The palm of a robot hand has a soft silicone pad that must come off for renewal. This part is the stiff back inside it. x runs across the palm, z up from the arm's mounting face, -y out of the palm.
- Palm frame: flat face at y -17. Five M2 screws stand 2 mm out of it at (x, z) -9.75, 124; 14.75, 124; -9.75, 144; 14.75, 144; -4, 103.
- Pad: its front is at y -23, with the hollow of the palm sunk into it to y -20.3 between about z 110 and 149. It must hide the part, and spans x -30 to 34 above z 126. Below z 100 its thumb-side edge comes in to x -3.
- The little finger's housing needs a 20 mm round clearance about x -19.5, y -10, from z 83 to 104.
- Objects up to 20 kg press and drag on the pad, which must not peel off.
- 150 a year.

Silicone can't hold a thread, so the plate does. It is 304 stainless, 2.28 mm thick. The screws reach 2 mm into it, five turns of M2, and end 0.28 mm short of the front, so they can't lift the rubber.

The outline is laser-cut, which costs no tool at this volume. It is broad behind the fingers and narrows to a 5 mm strip at the bottom, between the little finger's housing and the pad's thumb-side edge.

Primer alone is a poor guard against peeling when an object drags on the pad. Eleven 2 mm holes are therefore countersunk to 3.6 mm on the frame side. The silicone runs through them and sets as rivets with their heads below the face, so the plate still lies flat on the frame. They are spread over the whole outline, two of them down the narrow strip.

The part in build123d (millimetres):

```python
"""Pad plate."""

from build123d import *

FINGER_PITCH = 24.5
MIDDLE_X = 2.5
FRAME_FRONT = -17
GAPS = [MIDDLE_X - FINGER_PITCH / 2, MIDDLE_X + FINGER_PITCH / 2]
PAD_SCREWS = [(x, z) for x in GAPS for z in (124, 144)] + [(-4, 103)]
PAD_PLATE_T = 2.28
PAD_KEYS = [(-22, 115), (-22, 130), (-22, 144), (2.5, 144), (26, 144), (26, 126), (2.5, 130), (8, 116), (-8.5, 110), (-8.5, 94), (-8.5, 81)]
PAD_KEY_D, PAD_KEY_HEAD = 2, 3.6  # countersunk holes in the plate, which the silicone fills like rivets
X, Y, Z = Vector(1, 0, 0), Vector(0, 1, 0), Vector(0, 0, 1)
CUT = Mode.SUBTRACT
ON_END = (Align.CENTER, Align.CENTER, Align.MIN)


def facing(point, direction):
    return Plane(origin=point, z_dir=direction).location


def prism(sketch, axis, start, end, mode=Mode.ADD):
    """Extrudes a sketch drawn in (y, z), (x, z) or (x, y) along X, Y or Z."""
    plane, direction = {"X": (Plane.YZ, X), "Y": (Plane.XZ, Y), "Z": (Plane.XY, Z)}[axis]
    extrude(Pos(direction * start) * plane.location * sketch, amount=end - start, dir=direction, mode=mode)


def outline(*corners):
    """A polygon; a third number rounds that corner."""
    with BuildSketch() as s:
        with BuildLine():
            Polyline(*[c[:2] for c in corners], close=True)
        make_face()
        for c in corners:
            if len(c) == 3:
                fillet(s.vertices().sort_by_distance((*c[:2], 0))[0], c[2])
    return s.sketch


def boss(point, direction, d, length, mode=Mode.ADD):
    with Locations(facing(point, direction)):
        Cylinder(d / 2, length, align=ON_END, mode=mode)


def bore(point, direction, d, depth, lead_in=0):
    boss(point, direction, d, depth, CUT)
    if lead_in:
        with Locations(facing(point, direction)):
            Cone(d / 2 + lead_in, d / 2 - lead_in, 2 * lead_in, align=ON_END, mode=CUT)


def pad_plate_outline():
    return outline((-11, 77, 1), (-6, 77, 1), (-6, 96, 6), (2, 106, 6), (14, 113, 6), (24, 117, 4), (31.5, 124, 3), (31.5, 149.5, 4), (-27.5, 149, 4), (-27.5, 109.5, 5), (-11, 109.5, 2))


def keyed_plate():
    with BuildPart() as p:
        prism(pad_plate_outline(), "Y", FRAME_FRONT - PAD_PLATE_T, FRAME_FRONT)
        for x, z in PAD_KEYS:
            bore((x, FRAME_FRONT, z), -Y, PAD_KEY_D, PAD_PLATE_T, (PAD_KEY_HEAD - PAD_KEY_D) / 2)
    return p.part


with BuildPart() as p:
    add(keyed_plate())
    for x, z in PAD_SCREWS:
        bore((x, FRAME_FRONT, z), -Y, 2, PAD_PLATE_T)

result = p.part
```
